This part ends the rear leg on a rover's right side and carries the pivot of a two-wheeled bogie. Datum: the pivot axis, which runs crosswise, and the plane where the outboard bearing's outer face lies.

Two 608 bearings (8 × 22 × 7) sit on the axis with a 12 mm diameter spacer, 12.5 long, between them. An M8 screw comes from inboard, head 14 across and 4.4 high. It pulls the inner rings against a second such spacer outboard, which bears on an aluminium nut in the bogie.

The leg is a tube, 25 outside and 22 inside. Its axis meets the pivot axis 9 mm inboard of the datum plane. It runs forward, 17.7° inward in plan and 10.3° downward. The tube ends 34 mm from that meeting point and has an upright M3 cross hole 8 mm from its end.

Outboard, the bogie's face is 1 mm away. It carries two opposite lugs, radii 14 to 18.5, 50° wide, reaching 3.5 mm past the datum plane. With the bogie level they lie fore and aft. They must stop the bogie at 30° each way.

The bogie pushes up with 90 N, 30 mm outboard of the plane. One a year, dry.

The bearings, the stops and the leg's seat meet at odd angles, and I need one piece, so it is printed in PETG and the bearing seats are reamed. It lies on its outer face, with support under the collar and the spigot: the leg slants inward, and the spigot's tip reaches 1.9 mm past the inner face.

The body is a drum 45 mm across and 34 mm long. The outboard bearing stops on a shoulder. The inboard one stops on the spacer, because the printed land between them is 0.4 mm shorter. The screw then clamps only metal. A narrow collar in the land keeps the spacer on the axis while the screw goes in. The bore runs on 7.5 mm inboard, so the screw's head lies inside.

The lugs run in two arc pockets, 4 mm deep and 110° wide: 50° for the lug and 30° each way.

A collar 25 mm across leads to a spigot 21.8 mm across and 22 mm long, on which the bolt squeezes the tube. The bogie's 90 N acts about 65 mm from the bolt hole, and the spigot sees under 8 MPa there.

The part in CadQuery (millimetres):

```python
"""Drum right, built as the left one and mirrored. x points forward, y to the left, z up; the pivot axis is the y axis, and the datum plane lies at y = -209, as y = 0 is the rover's middle."""

import math
import cadquery as cq

BOGIE_SWING = 30
ROCKER_Z = 120
BOGIE_X = -197
TUBE_D = 25
SHORT_LEG_L = 155
SPIGOT_D, SPIGOT_L = 21.8, 22
TUBE_BOLT = 8  # from a tube's end
HOUSING_TOP = 170
HOUSING_T = 25
BEAM_Z = HOUSING_TOP - HOUSING_T / 2
KNEE_Y, LEG_START = 137, 21  # where the legs' axes meet, and where the tubes begin
DRUM_D, DRUM_IN, DRUM_OUT, DRUM_LEG_Y = 45, 175, 209, 200
LUG_R, LUG_HALF, LUG_H = (14, 18.5), 25, 3.5  # stop lugs: radii, half angle, height
SPACER_D, SPACER_L, SPACER_PLAY, LAND_SHORT = 12, 12.5, 0.8, 0.4  # play in the collar that centres it; the printed land is shorter, so the screw never loads the balls
B608 = (8, 22, 7)
PRESS = 0.03  # seats are reamed under size; that only centres a ring, which is shut in between its shoulder and the parts that the screw clamps
CLEAR_3 = 3.4
PIVOT_SPAN = 2 * B608[2] + SPACER_L
UP = cq.Vector(0, 0, 1)


def polar(r, angle):
    return r * math.cos(math.radians(angle)), r * math.sin(math.radians(angle))


def pivot_seats():
    """Seats for two 608 bearings: the first stops on its shoulder and the second on the spacer, which a collar in the land holds on the axis."""
    seat, collar, shoulder = (B608[1] - PRESS) / 2, (SPACER_D + SPACER_PLAY) / 2, (B608[1] - 2.4) / 2
    lead = shoulder - collar
    land_out = DRUM_OUT - B608[2]
    land_in = DRUM_OUT - PIVOT_SPAN + B608[2] + LAND_SHORT
    return (
        cq.Workplane("XY")
        .polyline([
            (0, DRUM_OUT),
            (seat + 0.5, DRUM_OUT),
            (seat, DRUM_OUT - 0.5),
            (seat, land_out),
            (shoulder, land_out),
            (collar, land_out - lead),
            (collar, land_in + lead),
            (shoulder, land_in),
            (seat, land_in),
            (seat, DRUM_IN + 0.5),
            (seat + 0.5, DRUM_IN),
            (0, DRUM_IN),
        ])
        .close()
        .revolve(360, (0, 0, 0), (0, 1, 0))
    )


def stop_pocket(half, grow):
    """A ring sector: one of the two opposite pockets that the stop lugs run in."""
    inner, outer = LUG_R[0] - grow, LUG_R[1] + grow
    return (
        cq.Workplane("XZ", origin=(0, DRUM_OUT, 0))
        .moveTo(*polar(inner, -half))
        .lineTo(*polar(outer, -half))
        .threePointArc((outer, 0), polar(outer, half))
        .lineTo(*polar(inner, half))
        .threePointArc((inner, 0), polar(inner, -half))
        .close()
        .extrude(LUG_H + grow)
    )


def leg_plane(start, end):
    """x along a leg, z as upright as it can be."""
    way = (end - start).normalized()
    return cq.Plane(origin=start, xDir=way, normal=UP - way * way.z)


def spigot(plane, start, collar):
    """A tube's seat along the plane's x: a collar that ends at start, the spigot, and the hole for the bolt that squeezes the tube onto it."""
    end = start + SPIGOT_L
    bolt_hole = cq.Workplane(plane).center(start + TUBE_BOLT, 0).circle(CLEAR_3 / 2).extrude(TUBE_D / 2, both=True)
    return (
        cq.Workplane(plane)
        .polyline([
            (start - collar, 0),
            (start - collar, TUBE_D / 2),
            (start, TUBE_D / 2),
            (start, SPIGOT_D / 2),
            (end - 1, SPIGOT_D / 2),
            (end, SPIGOT_D / 2 - 1),
            (end, 0),
        ])
        .close()
        .revolve(360, (0, 0, 0), (1, 0, 0))
        .cut(bolt_hole)
    )


KNEE = cq.Vector(0, KNEE_Y, ROCKER_Z)
DRUM_END = cq.Vector(BOGIE_X, DRUM_LEG_Y, BEAM_Z)


def make_drum_left():
    centre, collar = cq.Vector(BOGIE_X, 0, BEAM_Z), (DRUM_END - KNEE).Length - LEG_START - SHORT_LEG_L
    pocket = stop_pocket(BOGIE_SWING + LUG_HALF, 0.5)
    return (
        cq.Workplane("XZ", origin=(0, DRUM_OUT, 0))
        .circle(DRUM_D / 2)
        .extrude(DRUM_OUT - DRUM_IN)
        .edges("%CIRCLE")
        .chamfer(0.8)
        .union(spigot(leg_plane(DRUM_END - centre, KNEE - centre), collar, collar - 15))
        .cut(pivot_seats())
        .cut(pocket)
        .cut(pocket.mirror("YZ"))
    )


result = make_drum_left().mirror("XZ")
```
